This part carries drug between two tubes and under a soft PVC film, through which a pump reads line pressure. Heights run from the inner face of the pump holder's lips, positive toward the sensor.

- Holder: U-slot for a 17 mm round boss, with fingers that snap round it; lips from 0 to -3.5, outer edges chamfered 2.5, notched 9 mm wide for the tube.
- Film: 21.2 mm across, rim underside at +1.2, crown underside at +2.05, inner flank 17.3 mm across at the rim and leaning in 30°. The rim has a raised ring, 19 mm across and 0.6 wide, and must seal all round without glue.
- Tubes: soft PVC, 1.5 ±0.03 outside, 0.6 bore, opposed, axis at -2.7, solvent bonded.
- Flow continues with the film pressed flat.
- Loads: 15 N on either tube from any side; a 30 N fingertip from behind, pushing along the slot, or toward the sensor on whatever reaches behind the lips, 12.25 mm off centre; 200 kPa.
- Works turned 180°.
- Room: 30 × 46 mm, back to -6.5.
- Tooling: two side movements at most.
- 2,000,000 a year.

Film and tubes are both PVC, so rigid PVC lets one weld and the other bond without glue. The volume pays for an injection mould, with two slides drawn along the ports.

A flange 1.2 mm thick spans from lips to film, and its bead fits the film's ring. The raised face, 0.8 mm high, stops the film. A groove 1.6 mm wide and 0.9 deep stays open beneath it, fed by a window at each end.

The 17 mm hub is hollow, which keeps most walls near 1.2 to 1.4 mm and admits the fingertip. A rib encloses the bores' inner ends and takes the push at either end. Wings 1.7 mm thick at the ridge pass behind the lips with 0.3 mm to spare, and thin toward their edges to lead in.

Sockets taper from 1.55 to 1.42 mm and grip the tube's last 4 mm. The ports grow from 3.3 to 4 mm toward R2 roots. A 15 N sideways pull gives 15 × 10.9 / 5.8 = 28 MPa there, against about 45 at yield.

The model, in CadQuery:

```python
"""Body: ports along Y, wings along X, back on z = 0; the inner face of the holder's lips is at z = 5.6."""

from math import cos, radians, sin, tan

import cadquery as cq

DRAFT = 1
WALL = 1.2
INSIDE_R = 0.4
FLANGE_D = 22
FLANGE_Z = 6.8
FLANGE_EDGE_R = 0.3
FLANGE_ROOT_R = 0.1
FACE_D = 17.2
FACE_H = 0.8
FACE_FLANK = 30
FACE_EDGE_R = 0.9
TROUGH_R = 0.5
BEAD_D = 19
BEAD_W = 0.6
BEAD_H = 0.2
BEAD_TIP_R = 0.15
HUB_D = 17  # snaps between the fingers of the pump's holder
HUB_WALL = 1.4  # carries the wings
WING_SPAN = 27
WING_W = 11.4
WING_T = 1.7  # at the ridge, sized for a finger's push
WING_DRAFT = 7
WING_ROOT_R = 2
SEAM_H = 0.08
GROOVE_W = 1.6
GROOVE_DEPTH = 0.9
WINDOW_W = 1.8
WINDOW_L = 2.5
WINDOW_Y = 5.25
WINDOW_CORNER_R = 0.25
WINDOW_DRAFT = 2
WINDOW_RAMP = 14  # the inner end slopes toward the bore and leaves room for a fingertip behind it
RIB_D = 3.2
RIB_DRAFT = 5
RIB_WALL = 1
PORT_Z = 2.9
PORT_END = 20.6
PORT_TIP_D = 3.3
PORT_ROOT_D = 4
PORT_ROOT_R = 2  # blend into the hub, for a sideways pull on the tube
PORT_EDGE_R = 0.2
LEAD_IN_D = 2.1
LEAD_IN_DEPTH = 0.5
TUBE_D = 1.5  # soft PVC microbore tube, +-0.03, bore 0.6
SOCKET_MOUTH_D = TUBE_D + 0.05
SOCKET_D = TUBE_D - 0.08  # +-0.02 by pin gauge; the taper grips the tube's last 4 for the solvent bond
SOCKET_DEPTH = 7
BORE_D = 1.15
BORE_END_D = 1


def slope(angle):
    return tan(radians(angle))


FACE_Z = FLANGE_Z + FACE_H
SEAT_Z = FLANGE_Z - WALL
CEILING_Z = FACE_Z - WALL
SOCKET_STOP = PORT_END - SOCKET_DEPTH
WINDOW_IN, WINDOW_OUT = WINDOW_Y - WINDOW_L / 2, WINDOW_Y + WINDOW_L / 2
PUSH_Y = WINDOW_IN + (FACE_Z - PORT_Z) * slope(WINDOW_RAMP) - RIB_WALL  # the rib's end, level with the bore
BEAD = [((BEAD_D - BEAD_W) / 2, 0), (BEAD_D / 2, BEAD_H), ((BEAD_D + BEAD_W) / 2, 0)]


def port_bores():
    """Lead-in, tube socket, stop shoulder and bore of both ports; each ends in its own window."""
    end = WINDOW_OUT - BORE_END_D / 2
    return (
        cq.Workplane("XY", origin=(0, 0, PORT_Z))
        .polyline([(0, end), (BORE_END_D / 2, end), (BORE_D / 2, SOCKET_STOP), (SOCKET_D / 2, SOCKET_STOP),
                   (SOCKET_MOUTH_D / 2, PORT_END - LEAD_IN_DEPTH), (LEAD_IN_D / 2, PORT_END), (0, PORT_END)])
        .close()
        .revolve(360, (0, 0, 0), (0, 1, 0))
        .mirror("XZ", union=True)
    )


def face_channel():
    """Two windows from the face down to the bores, and the groove that stays open under a flattened film."""
    outline = cq.Sketch().rect(WINDOW_W, WINDOW_L).vertices().fillet(WINDOW_CORNER_R)
    ramp = cq.Plane(origin=(0, WINDOW_IN, FACE_Z), xDir=(1, 0, 0), normal=(0, 1, slope(WINDOW_RAMP)))
    windows = (
        cq.Workplane("XY", origin=(0, WINDOW_Y, FACE_Z))
        .placeSketch(outline)
        .extrude(PORT_Z - BORE_D / 2 - FACE_Z, taper=WINDOW_DRAFT)
        .intersect(cq.Workplane(ramp).rect(4 * FACE_Z, 4 * FACE_Z).extrude(FACE_Z))
        .mirror("XZ", union=True)
    )
    groove = (
        cq.Workplane("XZ", origin=(0, WINDOW_Y, FACE_Z))
        .slot2D(2 * GROOVE_DEPTH, GROOVE_W, 90)
        .extrude(2 * WINDOW_Y)
    )
    return windows.union(groove)


def hub_hollow():
    """The hub's open back, crossed by a rib that encloses bores, windows and groove."""
    rib_h = FACE_Z - PORT_Z

    # Round-backed rib, cut away between the windows so that a fingertip goes in and pushes on either end
    across, up = cos(radians(RIB_DRAFT)), sin(radians(RIB_DRAFT))
    back_x, back_z = RIB_D / 2 * across, PORT_Z - RIB_D / 2 * up
    top_x, top_z = back_x + rib_h * up, back_z + rib_h * across
    relief_h = CEILING_Z - GROOVE_DEPTH
    relief_y = PUSH_Y + PORT_Z * slope(WINDOW_RAMP)
    relief_top_y = relief_y - relief_h * slope(WINDOW_RAMP)
    relief = (
        cq.Workplane("YZ", origin=(-RIB_D, 0, 0))
        .polyline([(-relief_y, 0), (relief_y, 0), (relief_top_y, relief_h), (-relief_top_y, relief_h)])
        .close()
        .extrude(2 * RIB_D)
        .edges("|X and >Z")
        .fillet(INSIDE_R)
    )
    rib = (
        cq.Workplane("XZ", origin=(0, HUB_D / 2, 0))
        .moveTo(-back_x, back_z)
        .threePointArc((0, PORT_Z - RIB_D / 2), (back_x, back_z))
        .lineTo(top_x, top_z)
        .lineTo(-top_x, top_z)
        .close()
        .extrude(HUB_D)
        .cut(relief)
        .edges("%ELLIPSE")
        .fillet(INSIDE_R)
    )

    hollow = cq.Workplane("XY").circle(HUB_D / 2 - HUB_WALL).extrude(CEILING_Z, taper=DRAFT).cut(rib)
    wall = (
        hollow.faces("%CONE")
        .edges("not %LINE")
        .filter(lambda edge: INSIDE_R < edge.Center().z < CEILING_Z - INSIDE_R)
    )
    return hollow.newObject(wall.vals() + hollow.edges(">Z").vals()).fillet(INSIDE_R)


def fillet_foot(body, radius):
    """Round the foot of whatever stands on the highest flat face that surrounds something."""
    ground = body.faces("%PLANE").filter(lambda face: len(face.innerWires()) > 0).faces(">Z").val()
    return body.newObject(ground.innerWires()[0].Edges()).fillet(radius)


def body_outside():
    """The body before it is cored."""
    # Hub
    hub = cq.Workplane("XY").cylinder(2 * FLANGE_Z, HUB_D / 2)

    # Tapered ports, blended into the hub
    root = (HUB_D - WALL) / 2
    ports = (
        cq.Workplane("XY", origin=(0, 0, PORT_Z))
        .polyline([(0, root), (PORT_ROOT_D / 2, root), (PORT_TIP_D / 2, PORT_END), (0, PORT_END)])
        .close()
        .revolve(360, (0, 0, 0), (0, 1, 0))
        .faces(">Y")
        .edges()
        .fillet(PORT_EDGE_R)
        .mirror("XZ", union=True)
    )
    body = (
        hub.union(ports)
        .edges("%BSPLINE")
        .fillet(PORT_ROOT_R)
        .intersect(cq.Workplane("XY").box(WING_SPAN, 2 * PORT_END, SEAT_Z, centered=(True, True, False)))
    )

    # Flange of one thickness: its flat back is the seat in the pump's holder and in the welding nest
    flange = cq.Workplane("XY", origin=(0, 0, SEAT_Z)).circle(FLANGE_D / 2).extrude(WALL)
    body = body.union(flange).faces(">Z").edges().fillet(FLANGE_EDGE_R)
    body = fillet_foot(body, FLANGE_ROOT_R)

    # Raised face, its foot rounded like the film so that no ring of air stays there
    face = cq.Workplane("XY", origin=(0, 0, FLANGE_Z)).circle(FACE_D / 2).extrude(FACE_H, taper=FACE_FLANK)
    body = body.union(face).faces(">Z").edges().fillet(FACE_EDGE_R)
    body = fillet_foot(body, TROUGH_R)

    # Sealing bead, over which the film is welded
    bead = (
        cq.Workplane("XZ", origin=(0, 0, FLANGE_Z))
        .polyline(BEAD)
        .close()
        .revolve(360, (0, 0, 0), (0, 1, 0))
        .edges(">Z")
        .fillet(BEAD_TIP_R)
    )

    # Wings, blended into the hub and thinning from a centre ridge to the edges that lead into the holder
    edge_y = FLANGE_D / 2
    drop = edge_y * slope(WING_DRAFT)
    wings = (
        cq.Workplane("YZ", origin=(-WING_SPAN, 0, 0))
        .polyline([(-edge_y, 0), (edge_y, 0), (edge_y, WING_T - drop), (-edge_y, WING_T + drop)])
        .close()
        .extrude(2 * WING_SPAN)
        .intersect(cq.Workplane("XY").circle(WING_SPAN / 2).extrude(FLANGE_Z))
        .union(cq.Workplane("XY").circle(HUB_D / 2).extrude(FLANGE_Z))
    )
    wings = (
        fillet_foot(wings, WING_ROOT_R)
        .intersect(cq.Workplane("XY").box(2 * WING_SPAN, WING_W / 2, 2 * FLANGE_Z, centered=(True, False, True)))
        .mirror("XZ", union=True)
    )

    # Witness line of the slides, drawn as a fine rib along the ridge
    seam_x = WING_SPAN / 2 - SEAM_H
    seam = cq.Workplane("YZ", origin=(-seam_x, 0, WING_T)).polygon(4, 2 * SEAM_H).extrude(2 * seam_x)

    return body.union(bead).union(wings).union(seam)


result = body_outside().cut(hub_hollow()).cut(face_channel()).cut(port_bores())
```
